Keep hair and carpet lint out of an open gear pair on top of a drone's motor pod. Datum: rotor axis, pod's top face z 0, x outward along the arm.

- The pod is round, radius 10.5 mm at its top face and widening evenly to 10.6 at z −9.6, with a 1.6 mm screw hole at (8.15, 0), used from below.
- The large gear has radius 6.33, z 1 to 2.8. Its 4.4 mm hub turns and passes up through the cover.
- The pinion at (−7.65, 0) has radius 1.88; its shaft ends at z 3.5.
- The rotor turns above z 5.4.
- A removable guard clips round the pod's side: ring radius 10.6 to 12, top at z −5. It must be kept from rising, against about 4 N. A 6.1 mm wide key on it stands up to z −3 at the +x side.

Four a drone, 1,200,000 a year.

Height is what is scarce: 3.5 mm is taken by the motor's shaft and the rotor starts at 5.4. The cover's top is at 5.0, so 0.4 mm stays free under the rotor, and a local recess gives the shaft 0.3 mm. The hole is 5.2 mm, which leaves 0.4 mm round the turning hub.

ABS, moulded, with walls mostly 0.9 mm and everything drawn straight down. The pinion reaches almost to the rim, so the wall is thinned there.

Four legs, 2.6 mm wide and 1.6 thick, hang outside the pod. They centre the cover and end 0.1 mm above the guard's ring, so they keep it down. Bevelled ends help the ring find its slot. The two outer legs stand 25° either side of x and leave the guard's key between them. One 1.4 mm screw from below holds the cover, in a boss that clears the large gear by about 0.4 mm.

The part in build123d (millimetres):

```python
"""Gear cover."""

from functools import cache
from math import atan2, cos, degrees, hypot, radians, sin, tan
from build123d import *

ADD = Mode.ADD
CUT = Mode.SUBTRACT
WALL = 0.9
DRAFT = 0.6
SKIN_DRAFT = 1.0
SLIP = 0.1
REST = 0.05
SMALL_SCREW = dict(d=1.4, head=2.7, high=1.16, pilot=1.1, clear=1.6, boss=3.2)  # cross-head tapping screw ST1.4
PILOT_DEPTH = 4.6
ARM_LOW = -9.6
POD_R = 10.6
COVER_SCREW_X = 8.15
MODULE = 0.3
PINION_TEETH = 10
GEAR_TEETH = 41
MOTOR_X = -MODULE * (PINION_TEETH + GEAR_TEETH) / 2
MOTOR_SHAFT_LENGTH = 5.0
MOTOR_TOP = -1.5
PINION_TIP_R = 1.88
GEAR_HUB_D = 4.4
COVER_INSIDE, COVER_RIM, COVER_TOP, COVER_CROWN_R = 3.6, 4.65, 5.0, 8.0
COVER_LEGS, LEG_WIDTH, LEG_THICK, LEG_LEAD = (25, -25, 115, -115), 2.6, 1.6, 0.5
GUARD_LOW = ARM_LOW + SLIP
CLIP_HIGH = 4.5
CLIP_TOP = GUARD_LOW + CLIP_HIGH


def polar(r, angle, about=(0, 0)):
    return about[0] + r * cos(radians(angle)), about[1] + r * sin(radians(angle))


def turn(point, angle, about=(0, 0)):
    """A point given in a frame that stands at `about`, turned by `angle`."""
    return polar(hypot(*point), angle + degrees(atan2(point[1], point[0])), about)


def box(x0, x1, y0, y1):
    return [(x0, y0), (x1, y0), (x1, y1), (x0, y1)]


def sketch(points, arcs=()):
    """A face in XY through the points; those whose number is in `arcs` are the middles of arcs."""
    n, edges = len(points), []
    for k in (k for k in range(n) if k not in arcs):
        if (k + 1) % n in arcs:
            edges.append(Edge.make_three_point_arc(points[k], points[(k + 1) % n], points[(k + 2) % n]))
        else:
            edges.append(Edge.make_line(points[k], points[(k + 1) % n]))
    face = Face(Wire(edges))
    return face if face.normal_at().Z > 0 else -face


def grown(shape, by):
    """An outline offset outward, with mitred corners."""
    face = sketch(shape) if isinstance(shape, list) else shape
    face = Face(face.outer_wire().offset_2d(by, kind=Kind.INTERSECTION))
    return face if face.normal_at().Z > 0 else -face


def prism(shape, z0, z1, mode=ADD, draft=None):
    """Extrudes an outline from z0 to z1. It narrows toward z1: by the usual draft if it is over 3 high."""
    face = (sketch(shape) if isinstance(shape, list) else shape).moved(Location((0, 0, z0)))
    draft = (DRAFT if abs(z1 - z0) > 3 else 0) if draft is None else draft
    solid = Solid.extrude(face, (0, 0, z1 - z0))
    if draft:
        solid = solid.draft([f for f in solid.faces() if abs(f.normal_at().Z) < 0.5], Plane((0, 0, z0), z_dir=(0, 0, z1 - z0)), draft)
    add(solid, mode=mode)


def boss(at, d, z0, z1, mode=ADD, draft=None):
    """A round boss or hole, d across at z0, drafted like a prism."""
    draft = (DRAFT if abs(z1 - z0) > 3 else 0) if draft is None else draft
    end = d - 2 * abs(z1 - z0) * tan(radians(draft))
    with Locations((*at, (z0 + z1) / 2)):
        if draft:
            Cone(*((d / 2, end / 2) if z1 > z0 else (end / 2, d / 2)), abs(z1 - z0), mode=mode)
        else:
            Cylinder(d / 2, abs(z1 - z0), mode=mode)


def lead_in(at, d, z, way, size=0.3):
    """The chamfer at a hole's mouth; `way` is the direction in z into the hole."""
    boss(at, d + 2 * size, z, z + way * 1.3 * size, CUT, 45)


def pilot(at, screw, z, way, depth=PILOT_DEPTH, draft=0):
    boss(at, screw["pilot"], z, z + way * depth, CUT, draft)
    lead_in(at, screw["pilot"], z, way, 0.2)


@cache
def make_gear_cover():
    with BuildPart() as cover:
        boss((0, 0), 2 * (POD_R - 0.1), 0, COVER_RIM, draft=SKIN_DRAFT)
        fillet(cover.edges().group_by(Axis.Z)[-1], 0.6)
        boss((0, 0), 2 * COVER_CROWN_R + 0.7, COVER_RIM, COVER_TOP, draft=45)
        for angle in COVER_LEGS:  # they centre the cover on the pod and keep the guard's clip down
            leg, end = [turn(p, angle) for p in box(POD_R, POD_R + LEG_THICK, -LEG_WIDTH / 2, LEG_WIDTH / 2)], CLIP_TOP + SLIP
            prism([turn(p, angle) for p in box(POD_R - 0.6, POD_R + LEG_THICK, -LEG_WIDTH / 2, LEG_WIDTH / 2)], 0, 1.2, draft=3)
            prism(leg, 0, end + LEG_LEAD)
            prism(grown(leg, -REST), end + LEG_LEAD, end, draft=40)
        with BuildPart(mode=CUT):
            boss((0, 0), 2 * (POD_R - 0.1 - WALL), 0, COVER_INSIDE, draft=SKIN_DRAFT)
            boss((0, 0), 2 * COVER_CROWN_R - 0.2, COVER_INSIDE, COVER_TOP - WALL, draft=45)
            boss((MOTOR_X, 0), 2 * PINION_TIP_R + 0.5, 0, MOTOR_TOP + MOTOR_SHAFT_LENGTH + 0.3)  # room for the pinion and the motor's shaft
            boss((COVER_SCREW_X, 0), 2.9, COVER_TOP - WALL, 0, CUT)
            prism(box(COVER_SCREW_X, POD_R, -1.3, 1.3), COVER_INSIDE, 0, CUT)
        pilot((COVER_SCREW_X, 0), SMALL_SCREW, 0, 1, COVER_INSIDE)
        boss((0, 0), GEAR_HUB_D + 0.8, COVER_INSIDE, COVER_TOP, CUT)
    return cover.part


result = make_gear_cover()
```
